Join the upper-arm tube of a robot's right arm to the elbow drive.

Datum: tube axis at the tube's lower end; outward is away from the body.

- Tube: 75 outside, 70.6 bore. It has 3.4 holes at front, back and both sides, 7 above its end, and a 5 mm dowel hole at the back, 24 above.
- Elbow axis: sideways, 20 ahead of the tube's axis and 97 below the datum.
- Elbow drive: 70 in diameter. Its mounting face is 31 outward and its body runs inward from there. Pilot 52, six M3 screws on a 62 circle, put in from outside.
- The moving elbow fork begins 38 outward.
- A flat cable with a 9 mm plug comes down the tube.

Peak torque is 64 N m about the elbow axis, and 64 N m about the tube's axis. The hand adds 49 N up to 360 from the elbow. The part is in view and gets knocked. 150 a year.

The drive sits off to one side of the tube, so the bracket is a plug with an arm. I mill it from a 7075 billet in one piece, then tumble and paint it, as it shows. The plug, the drive's pilot and face, the seats of its screw heads, and all threads and the dowel's hole are masked: the plug has only 0.04 mm of clearance in the tube, which leaves no room for paint, and paint under a screw head creeps and lets the screw loosen.

The plug is 70.56 mm in diameter and goes 32 mm into the tube. Its 7.3 mm wall takes the M3 threads. A pressed 5 mm dowel sets the elbow's angle and takes the twist: 64 N m / 35.3 mm = 1.8 kN. Screws in clearance holes couldn't hold that angle. A 40 mm opening in the floor passes the cable and its plug.

From the floor a neck 28 x 9.5 mm leads down the outer side. The elbow's peak torque bends it edgewise with 64,000 / 1,241 = 52 N/mm². The twist is harder on it, with about 95 N/mm² of shear. It ends in a 6 mm ring round the 52 mm pilot. The screw heads are sunk, because the fork passes 1 mm away.

The model, in CadQuery:

```python
"""Right elbow bracket.

The origin lies on the tube's axis, 203 above the tube's lower end; y points backward and z up.
It is drawn as a left one and mirrored at the end, so outward is -x in the result.
"""

import math
import cadquery as cq

UPPER_ARM, ELBOW_Y = 300, 20  # the elbow axis lies ahead of the arm's own axis
LEAD = 0.4  # lead-in chamfer of seats and pilots
SLIP = 0.04  # a pilot's clearance, taken off the spigot


def polar(r, angle, about=(0, 0)):
    return about[0] + r * math.cos(math.radians(angle)), about[1] + r * math.sin(math.radians(angle))


def belt(plane, *wheels):
    """The outline of a belt laid anticlockwise round circles (u, v, radius)."""
    runs = []
    for (u, v, r), (p, q, s) in zip(wheels, wheels[1:] + wheels[:1]):
        normal = math.degrees(math.atan2(q - v, p - u) - math.acos((r - s) / math.hypot(p - u, q - v)))
        runs.append((normal, polar(r, normal, (u, v)), polar(s, normal, (p, q))))
    outline = plane.moveTo(*runs[-1][2])
    for k, (u, v, r) in enumerate(wheels):
        before, (after, leaving, reached) = runs[k - 1][0], runs[k]
        wrap = (after - before) % 360
        outline = outline.threePointArc(polar(r, before + wrap / 2, (u, v)), leaving).lineTo(*reached)
    return outline.close()


SCREW_D, CLEARANCE = 3, 3.4
HEAD_D = 5.5  # ISO 4762
PIN_D, PIN_FIT = 5, 0.02  # ISO 2338

ARM_D, ARM_PILOT = 70, 52
MOUNT_CIRCLE, MOUNT_COUNT = 62, 6
ARM_PLATE = 6  # thickness of the link's wall that it is bolted to

BARREL_FACE = 31
BARREL_R = 36.5
TUBE_D, TUBE_END, PLUG_LONG, PLUG_SCREWS, PLUG_PINS = 75, -203, 32, 7, 24

# Flange under the tube's end, and the plug inside the tube
plug = (
    cq.Workplane("XY", origin=(0, 0, TUBE_END - 5))
    .circle((TUBE_D - 1) / 2)
    .circle(40 / 2)
    .extrude(5)
    .union(
        cq.Workplane("XY", origin=(0, 0, TUBE_END))
        .circle((ARM_D + 0.6 - SLIP) / 2)
        .circle(56 / 2)
        .extrude(PLUG_LONG)
        .faces(">Z")
        .edges(cq.selectors.RadiusNthSelector(1))
        .chamfer(LEAD)
    )
)

# Web between the flange and the elbow's wall
web = (
    cq.Workplane("YZ", origin=(22, 0, 0))
    .moveTo(-16, -263)
    .lineTo(12, -263)
    .lineTo(12, TUBE_END - 5 - 3.3)
    .tangentArcPoint((3.3, 3.3))
    .lineTo(16, TUBE_END - 5)
    .lineTo(16, TUBE_END - 3)
    .lineTo(-19.5, TUBE_END - 3)
    .lineTo(-19.5, TUBE_END - 5)
    .lineTo(-16 - 3.3, TUBE_END - 5)
    .tangentArcPoint((3.3, -3.3))
    .close()
    .extrude(BARREL_FACE + 0.5 - 22)
)

# The wall that carries the drive: the pilot's bore and sunk screw holes
wall = (
    belt(
        cq.Workplane("YZ", origin=(BARREL_FACE, 0, 0)),
        (-ELBOW_Y, -UPPER_ARM, BARREL_R),
        (6, -256, 6),
        (-14, -256, 6),
    )
    .moveTo(-ELBOW_Y, -UPPER_ARM)
    .circle(ARM_PILOT / 2)
    .extrude(ARM_PLATE)
    .faces("<X")
    .edges("%CIRCLE")
    .edges(cq.selectors.RadiusNthSelector(1))
    .chamfer(LEAD)
    .copyWorkplane(cq.Workplane("YZ", origin=(BARREL_FACE + ARM_PLATE, -ELBOW_Y, -UPPER_ARM)))
    .polarArray(MOUNT_CIRCLE / 2, 0, 360, MOUNT_COUNT)
    .cboreHole(CLEARANCE, HEAD_D + 0.6, SCREW_D)
)

piece = plug.union(web).union(wall)

# Tapped holes of the plug's and the sleeve's screws
for side in ("YZ", "XZ"):
    piece = piece.cut(
        cq.Workplane(side, origin=(0, 0, TUBE_END + PLUG_SCREWS))
        .circle(SCREW_D / 2)
        .extrude(TUBE_D / 2, both=True)
    )

# The dowel clocks the elbow, and takes the peak torque about the tube's axis as 1.8 kN
piece = piece.cut(
    cq.Workplane("XZ", origin=(0, TUBE_D / 2, TUBE_END + PLUG_PINS))
    .circle((PIN_D - PIN_FIT) / 2)
    .extrude(12)
)

result = piece.mirror("YZ")
```
